When a pistol-grip lab instrument is laid on its side, a soft band round its housing should touch the bench first. The band sits in a groove 9.5 mm wide and 0.6 mm deep, which follows an arc of 530 mm radius in side view; from the middle of the arched back, the groove rings a 48 mm ball head centred 74 mm ahead and a back about 40 mm wide that ends 71 mm behind, with a waist between the two. Eight 3 mm holes pass sideways through the groove's 1.4 mm floor, four on each flank at about 15 and 45 mm ahead of and behind the middle and 2 mm below it; the band is wiped with 70% ethanol, must not lift when rubbed by the hand, and is needed 20,000 times a year.

A closed loop has no joint to come undone, but it must stretch over the head. Silicone does that and stands wiping with ethanol. It is compression-moulded, parted along the band's middle line. On the flanks the parting dips to run through the pegs' axes, which lie up to 2 - 15² / (2 x 530) = 1.8 mm below that line; otherwise the inner pegs would be trapped in the lower half of the mould.

The loop is moulded 0.4 mm smaller than the groove's floor all round, so it stays under tension. Tension presses it down only where the housing curves outward. On the long flanks it gives little hold, and at the waist it would lift the band out. Eight pegs therefore snap into the holes. Each has a 3 mm shank, a 3.7 mm head and a point that narrows to 2 mm to find the hole. The shank is 1.3 mm long in a 1.4 mm floor, so the head pulls the band tight.

The band is 2.3 mm thick along the back and 2.0 mm round the ball. Even there it stands about 2.0 - 0.6 = 1.4 mm proud, enough to meet the bench first. Its outer edges are rounded by 0.4 mm.

The model, in build123d:

```python
"""Band. The origin is the centre of the ball head, with X toward the back and Z up; TO_BACK leads to the middle of the arched back."""

from build123d import *

ALONG_Y = Rot(-90, 0, 0)
WALL = 2
BALL_R = 24
BAND_W, BAND_PROUD, GROOVE, BAND_R = 9.5, 1.3, 0.6, 530
TO_BACK = Pos(0, 0, -BAND_R) * Rot(0, 8, 0) * Pos(0, 0, BAND_R)
OVAL = [(0, 0), (0.002, 0.45), (0.08, 0.9), (0.27, 1.05), (0.5, 1.05), (0.73, 1.05), (0.92, 0.9), (0.998, 0.45), (1, 0)]
PLAN = [(-67, 0, -8.5), (-66.7, 21, -8.5), (-61, 18, -8), (-25, 20, -1.5), (25, 23, 0), (68, 21, -8.5), (71, 14, -9), (71.2, 17, -9), (71.5, 0, -9)]
PEG_D, PEG_HEAD, PEG_Z, PEGS = 3, 3.7, -2, (0.19, 0.38, 0.58, 0.77)  # the band's pegs, at these shares of the back's outline
BAND_GRIP = 0.4  # the band is moulded this much smaller than its groove all round


def turned(*profile):
    """A solid about Z from (radius, z) corners."""
    with BuildPart() as body:
        with BuildSketch(Plane.XZ):
            Polygon(*profile, align=None)
        revolve(axis=Axis.Z)
    return body.part


def plan(inset, level=None):
    """Control points of the back's half outline, at one level or along the band's lower edge."""
    return [Vector(x + inset * (1 - 2 * s), y and y - inset, level or z + 0.8 * inset) for (x, y, z), (s, _) in zip(PLAN, OVAL)]


def band_zone(low, high):
    """All that lies between two heights over the band's middle line."""
    return Pos(0, 0, -BAND_R) * ALONG_Y * turned((BAND_R + low, -30), (BAND_R + high, -30), (BAND_R + high, 30), (BAND_R + low, 30))


def back_wall(inset):
    """The back's outline as an upright solid."""
    with BuildPart() as body:
        loft([Face(Wire([Edge.make_bezier(*row), Edge.make_line(row[-1], row[0])])) for row in (plan(inset, -20), plan(inset, 12))])
        mirror(about=Plane.XZ)
    return body.part


def band_seat(depth):
    return (TO_BACK * back_wall(depth)).fuse(Solid.make_sphere(BALL_R - depth))


def pegs():
    """Where the band's pegs pass the inside of the +Y wall."""
    wall = Edge.make_bezier(*plan(WALL))
    return [Pos(p.X, p.Y, PEG_Z) * ALONG_Y for p in wall.positions(PEGS)]


with BuildPart() as band:
    add(TO_BACK * back_wall(-BAND_PROUD))
    Cylinder(BALL_R + 1, 16)
    add(band_zone(-BAND_W / 2, BAND_W / 2), mode=Mode.INTERSECT)
    fillet([e for e in band.edges() if e.length < 11 and abs((e @ 0.5).Y) > 1], 6)  # waist behind the ball
    fillet([e for e in band.edges() if e.geom_type != GeomType.LINE and abs((e % 0.5).Z) < 0.5], 0.4)
    add(band_seat(GROOVE + BAND_GRIP), mode=Mode.SUBTRACT)
    peg = turned((0, WALL), (PEG_D / 2, WALL), (PEG_D / 2, -0.3), (PEG_HEAD / 2, -0.3), (PEG_HEAD / 2, -0.9), (1, -2.8), (0, -2.8))
    for place in pegs():
        add([TO_BACK * place * peg, (TO_BACK * place * peg).mirror(Plane.XZ)])

result = band.part
```
